The cap closes the head of a hotel delivery robot. It holds the display that guests tap and a camera that looks at the ceiling.

Datum: the top plane of the ring it stands on, which leans 16 degrees down to the front; y runs forward along the centre line.
- The ring is about 375 wide and reaches from y = -216 to 232.
- Fixing is from below, at x = ±139, y = -110 and 90, through 4.5 mm of ring and bracket.
- Display: glass 250 × 158 × 2, corner radius 8, centred at y = 55, parallel to the ring and flush with the surface. Its body, 236 × 144, reaches 14 behind the glass.
- Camera window: an oval 44 × 24 × 2 at y = -182, its seat 33 above the ring. It must lie truly level. The lens behind it is 8 across.
- Nothing higher than 60 above the ring.
- Wiped daily, knocked by luggage. 3,000 a year.

The cap must hold a display parallel to the ring and a window tilted 16 degrees to it, and show no screws. I mould it in PC-ABS, which takes knocks better than plain ABS, with a 3 mm wall, and paint it.

The mould opens square to the ring. The window's axis leans 16 degrees to that direction, so the walls of its pocket flare by about 22 degrees and still release. A 13 mm hole in the seat clears the lens.

The display's pocket is 251.6 × 159.6, which leaves 0.8 mm round the glass. The opening inside it is 238 × 146. That leaves a ledge 6.8 mm wide all round for adhesive tape. The tape is 0.5 mm thick. In a pocket only as deep as the glass, 2 mm, it would lift the glass 0.5 mm above the surface, so the pocket is 2.5 mm deep. The ledge under it keeps the full 3 mm thickness.

Four bosses reach down to the ring. Their 3.3 mm bores take 4.2 mm tapping screws from below, so the outside stays unbroken.

CAD program (CadQuery, mm):

```python
"""Cap. The ring is called the band here. z = 0 is its lower edge, so the brief's datum, its top, lies at z = 22.
SCOOP, SEAM_Y, BAND_Z, WINDOW_Y and WINDOW_Z are in the robot's level frame, with z from the floor."""

import math
import cadquery as cq

SCOOP = [(740, 204, -233, 232), (815, 199, -223, 231), (880, 193, -216, 230), (930, 188, -211, 229), (980, 183, -206, 228)]
CAP = [(0, 0), (4, 9), (11, 18), (21, 27), (33, 33), (45, 36), (56, 37)]  # inset, height
CAP_INSET = (0.62, 0.75, 0.9)  # share of that inset at the back, the sides and the front
REAR, FRONT = -1, 1
FULLNESS = {REAR: 4.0, FRONT: 4.6}  # power of the plan's superellipse
STATIONS = 14
SIDE_DRAFT, EDGE_DRAFT = 1.5, 0.6
WALL = 3
SEAM_Y = 20
TILT, BAND_Z, BAND_H = 16, 895, 22  # the head's slope, and the band's lower edge over y = 0
BAND_INSET = (1, 4, 8)
WINDOW = (44, 24)
WINDOW_Y = -160
WINDOW_Z = 998
CAP_BOSSES = [(x, y) for y in (-110, 90) for x in (-139, 139)]
SCREEN_Y, GLASS, SCREEN_BODY = 55, (250, 158, 2), (236, 144, 14)  # 10.1 inch
SCREEN_TAPE = 0.5  # thickness of the tape under the glass


def polar(radius, angle, origin=(0, 0)):
    return (origin[0] + radius * math.cos(math.radians(angle)), origin[1] + radius * math.sin(math.radians(angle)))


def slope(angle):
    return math.tan(math.radians(angle))


HEAD = cq.Plane((0, 0, BAND_Z), (1, 0, 0), (0, *polar(1, 90 - TILT)))


def cone(start, way, diameter, length, draft):
    """A round boss or core pin that widens from its start by the draft."""
    return cq.Solid.makeCone(diameter / 2, diameter / 2 + length * slope(draft), length, cq.Vector(*start), cq.Vector(*way))


def tapered(origin, size, radius, length, draft):
    """A rounded rectangle drawn upwards from its centre, widening by the draft."""
    def outline(more):
        return cq.Sketch().rect(size[0] + 2 * more, size[1] + 2 * more).vertices().fillet(radius + more).reset()

    end = outline(length * slope(draft)).moved(cq.Location(cq.Vector(0, 0, length)))
    return cq.Workplane("XY", origin=origin).placeSketch(outline(0), end).loft(ruled=True)


def quarter(side):
    """A quarter of the unit plan in fine steps, from the seam to the centre line; it leans in by the draft."""
    turns = [k * math.pi / 4000 for k in range(2001)]
    depths = [math.sin(t) ** (2 / FULLNESS[side]) for t in turns]
    return [cq.Vector(wide * (1 - slope(SIDE_DRAFT) * deep), deep) for wide, deep in zip(depths[::-1], depths)]


def plan(side):
    """Evenly spaced stations round one half of the unit plan, with one more past each end of the seam."""
    fine = quarter(side)
    run = [0]
    for a, b in zip(fine, fine[1:]):
        run.append(run[-1] + (b - a).Length)
    step = run[-1] / STATIONS
    spots = [(sum(r <= step * k for r in run) - 1, step * k) for k in range(STATIONS)]
    half = [cq.Vector(1 + slope(SIDE_DRAFT) * step, -step), *(fine[i] + (fine[i + 1] - fine[i]) * ((s - run[i]) / (run[i + 1] - run[i])) for i, s in spots), fine[-1]]
    return [(p.x, p.y) for p in half] + [(-p.x, p.y) for p in half[-2::-1]]


def row(rows, z):
    """Half width, back and front at any height, on smooth curves through the rows."""
    def rate(i):
        below, above = rows[max(i - 1, 0)], rows[min(i + 1, len(rows) - 1)]
        return [(q - p) / (above[0] - below[0]) for p, q in zip(below, above)]
    k = min(max(sum(r[0] <= z for r in rows) - 1, 0), len(rows) - 2)
    h = rows[k + 1][0] - rows[k][0]
    t = (z - rows[k][0]) / h
    return [(1 + 2 * t) * (1 - t) ** 2 * a + t * (1 - t) ** 2 * h * p + t * t * (3 - 2 * t) * b + t * t * (t - 1) * h * q
            for a, b, p, q in zip(rows[k], rows[k + 1], rate(k), rate(k + 1))][1:]


def spot(rows, side, station, z):
    half, back, front = row(rows, z)
    return cq.Vector(station[0] * half, SEAM_Y + station[1] * ((front if side == FRONT else back) - SEAM_Y), z)


def band_z(y):
    return BAND_Z - y * slope(TILT)


def rim(side, station):
    """Where the scooped wall meets the band."""
    z = BAND_Z
    for _ in range(10):
        z = band_z(spot(SCOOP, side, station, z).y)
    return spot(SCOOP, side, station, z)


def tangent(points, k):
    chords = [b - a for a, b in zip(points[max(k - 1, 0):k + 1], points[max(k - 1, 0) + 1:k + 2])]
    return sum((c * (1 / c.Length ** 2) for c in chords), cq.Vector()).normalized()


def head_outline():
    """Round the band's lower edge, in the head's frame: each point, the way inward there, and how far it lies to the front (-1 to 1)."""
    stations = [(FRONT, s) for s in plan(FRONT)[1:-2]] + [(REAR, s) for s in plan(REAR)[-2:1:-1]]
    points = [cq.Vector(p.x, p.y) for p in (HEAD.toLocalCoords(rim(side, s)) for side, s in stations)]
    ways = [(points[(k + 1) % len(points)] - points[k - 1]).normalized() for k in range(len(points))]
    return [(p, cq.Vector(-w.y, w.x), side * s[1]) for p, w, (side, s) in zip(points, ways, stations)]


def graded(values, forward):
    back, middle, front = values
    return middle + forward * (front - back) / 2 + forward ** 2 * ((front + back) / 2 - middle)


def head_loft(lines):
    return cq.Solid.makeLoft([cq.Wire.assembleEdges([cq.Edge.makeSpline(line, periodic=True, parameters=list(range(len(line) + 1)))]) for line in lines])


def cap_body(depth=0):
    outline = head_outline()
    section = [cq.Vector(inset * CAP_INSET[1], height) for inset, height in CAP]
    ways = [cq.Vector(0.3, 1), *(tangent(section, k) for k in range(1, len(CAP) - 1)), cq.Vector(1, 0)]
    return cq.Workplane(obj=head_loft(
        [[p + inward * (graded(BAND_INSET, f) + inset * graded(CAP_INSET, f) + depth * way.y) + cq.Vector(0, 0, BAND_H + height - depth * way.x)
          for p, inward, f in outline] for (inset, height), way in zip(CAP, ways)]))


WINDOW_SEAT = cq.Plane(HEAD.toLocalCoords(cq.Vector(0, WINDOW_Y, WINDOW_Z)), (1, 0, 0), (0, *polar(1, 90 + TILT)))
CAP_TOP = BAND_H + CAP[-1][1]


def window_pocket(depth):
    """The level seat of the oval window on the cap's ridge, depth under its floor."""
    low, high = 0.3 + depth, 3.5 + 1.4 * depth
    return (
        cq.Workplane(WINDOW_SEAT)
        .workplane(offset=-depth)
        .slot2D(WINDOW[0] + 2 * low, WINDOW[1] + 2 * low)
        .workplane(offset=8 + depth)
        .slot2D(WINDOW[0] + 2 * high, WINDOW[1] + 2 * high)
        .loft(ruled=True)
    )


def screen_pocket(depth):
    return tapered((0, SCREEN_Y, CAP_TOP - GLASS[2] - SCREEN_TAPE - depth), [s + 1.6 + 2 * depth for s in GLASS[:2]], 9 + depth, 8, 2)


cap = cap_body().cut(cap_body(WALL))

inside = cap_body(WALL / 3)
bosses = [cq.Workplane(obj=cone((x, y, BAND_H), (0, 0, 1), 8.4, 45, EDGE_DRAFT)) for x, y in CAP_BOSSES]
for backing in (window_pocket(WALL), screen_pocket(WALL), *bosses):
    cap = cap.union(backing.intersect(inside))

cap = cap.cut(window_pocket(0)).cut(screen_pocket(0))
for x, y in CAP_BOSSES:
    cap = cap.cut(cq.Workplane(obj=cone((x, y, BAND_H), (0, 0, 1), 3.3, CAP[-1][1] - WALL - 0.5, -EDGE_DRAFT)))

screen_opening = (
    cq.Workplane("XY", origin=(0, SCREEN_Y, CAP_TOP))
    .rect(SCREEN_BODY[0] + 2, SCREEN_BODY[1] + 2)
    .extrude(-10)
    .edges("|Z")
    .fillet(3)
)
window_hole = cq.Workplane("XY", origin=(0, WINDOW_SEAT.origin.y, CAP_TOP)).circle(13 / 2).extrude(-15)

result = cap.cut(screen_opening).cut(window_hole)
```
